A diagonal strut of a drone's landing gear ends at a side arm, and this piece joins the two, 430 mm out from the aircraft's centre. The arm is a ground carbon tube of 30 mm that must not be drilled here; the strut ends in a flat eye 6 mm thick with a 4.2 mm hole for an M4 bolt, which lies across the arm 25 mm below its axis, and the strut leans 35° from the vertical. In a hard upright landing the strut pushes with about 80 N along its length; the joint stands in the rain, must come apart with hand tools, and 300 are needed a year.

Since the tube can't be drilled, the joint has to grip it. I use a split ring with two lugs below and let one M4 bolt do both jobs: it pins the strut's eye and draws the ring tight.

The bore is 30.1 mm, so the ring slides on. The lugs stand 7 mm apart round a 6 mm eye. That leaves 1 mm to close at the bolt, while taking up the bore's play needs only 0.1 x π = 0.3 mm round the ring. The lugs are 3.5 mm thick and bend to follow. Their bearing stress is low: 80 N over 2 x 3.5 x 4 mm is 3 MPa.

The ring is 35 mm outside and 14 mm long, with 3 mm radii where the lugs leave it. Its constant section is milled from 6061 and cross-drilled once, then anodised against weather.

The part in build123d (millimetres):

```python
"""Brace collar. One bolt draws the collar tight on the arm and pins the brace's eye between the lugs."""

from build123d import *

ARM_D = 30
ARM_SEAT = ARM_D + 0.1  # bores that a ground tube slides into
BRACE_DROP = 25
BRACE_HOLE = 4.2
COLLAR_D, COLLAR_W, COLLAR_LUG, COLLAR_GAP = 35, 14, 3.5, 7


def collar_section():
    gap, drop = COLLAR_GAP, BRACE_DROP + COLLAR_W / 2
    with BuildSketch(Plane.YZ) as section:
        Circle(COLLAR_D / 2)
        Rectangle(gap + 2 * COLLAR_LUG, drop, align=(Align.CENTER, Align.MAX))
        fillet(section.vertices().filter_by(lambda v: -COLLAR_D / 2 < v.Y < -1), 3)
        Circle(ARM_SEAT / 2, mode=Mode.SUBTRACT)
        Rectangle(gap, drop, align=(Align.CENTER, Align.MAX), mode=Mode.SUBTRACT)
    return section.sketch


with BuildPart() as collar:
    extrude(collar_section(), amount=COLLAR_W / 2, both=True)
    with Locations((0, 0, -BRACE_DROP)):
        Cylinder(BRACE_HOLE / 2, COLLAR_D, rotation=(90, 0, 0), mode=Mode.SUBTRACT)

result = collar.part
```
